A small standby battery has to stay put on an upright sheet-metal wall inside a delivery robot, whatever the kerbs do.

The battery is a block 140 mm wide, 70 mm high and 40 mm deep, with its back flat on the wall, and weighs 620 g. From its centre, the wall has an M4 nut 86 mm to the left and another 86 mm to the right, at mid height. Nothing supports the battery from below. Its lead comes out of the underside, 40 mm to one side of the centre, and must stay free.

Reckon with shocks of 10 g in any direction. The place is dry. One per robot, 100 a year; the battery should come out with two screws.

Two screws at mid height can hold the battery back and sideways with a simple hat-shaped strap, but it could still slide up or down. I add a tab above and one below, so one piece shuts it in on every side.

At 100 a year this is a job for laser and press brake: a cross-shaped blank of 1.5 mm aluminium 5052-H32, which folds without cracking.

The lower tab carries the shock. 10 g on 620 g is 61 N; at the tab's tip, 20 mm from the fold, that gives 1.2 N m on a section of 40 x 1.5 mm, or 81 MPa, well under yield. At 40 mm wide the tab also leaves the lead free.

The band is 36 mm high and touches the battery's front, with 0.1 mm of play at the sides. Its ears have 4.5 mm holes for the M4 screws.

CAD program (CadQuery, mm):

```python
"""Backup strap. A hat with a tab above and below, which shuts the battery in."""

import cadquery as cq

SIDES = (-1, 1)  # right, left
CLEAR = {3: 3.4, 4: 4.5, 5: 5.5, 6: 6.6, 8: 9}
BACKUP = (140, 40, 70)
STRAP_T = 1.5
STRAP_EAR = 86

(w, d, h), t = BACKUP, STRAP_T
x = w / 2 + 0.1  # inner face of the hat's wall
z = h / 2 + 0.1  # inner face of the tab

# the inner radius of each bend is t
hat = (
    cq.Workplane("XY")
    .moveTo(0, -d)
    .lineTo(x - t, -d)
    .tangentArcPoint((t, t))
    .lineTo(x, -2 * t)
    .tangentArcPoint((2 * t, 2 * t))
    .lineTo(STRAP_EAR + 8, 0)
    .lineTo(STRAP_EAR + 8, -t)
    .lineTo(x + 2 * t, -t)
    .tangentArcPoint((-t, -t))
    .lineTo(x + t, -d + t)
    .tangentArcPoint((-2 * t, -2 * t))
    .lineTo(0, -d - t)
    .close()
    .extrude(18, both=True)
    .mirror("YZ", union=True)
)

tabs = (
    cq.Workplane("YZ")
    .moveTo(-d, 0)
    .lineTo(-d, z - t)
    .tangentArcPoint((t, t))
    .lineTo(-d / 2, z)
    .lineTo(-d / 2, z + t)
    .lineTo(-d + t, z + t)
    .tangentArcPoint((-2 * t, -2 * t))
    .lineTo(-d - t, 0)
    .close()
    .extrude(20, both=True)
    .mirror("XY", union=True)
)

holes = (
    cq.Workplane("XZ")
    .pushPoints([(s * STRAP_EAR, 0) for s in SIDES])
    .circle(CLEAR[4] / 2)
    .extrude(t)
)

result = hat.union(tabs).cut(holes)
```
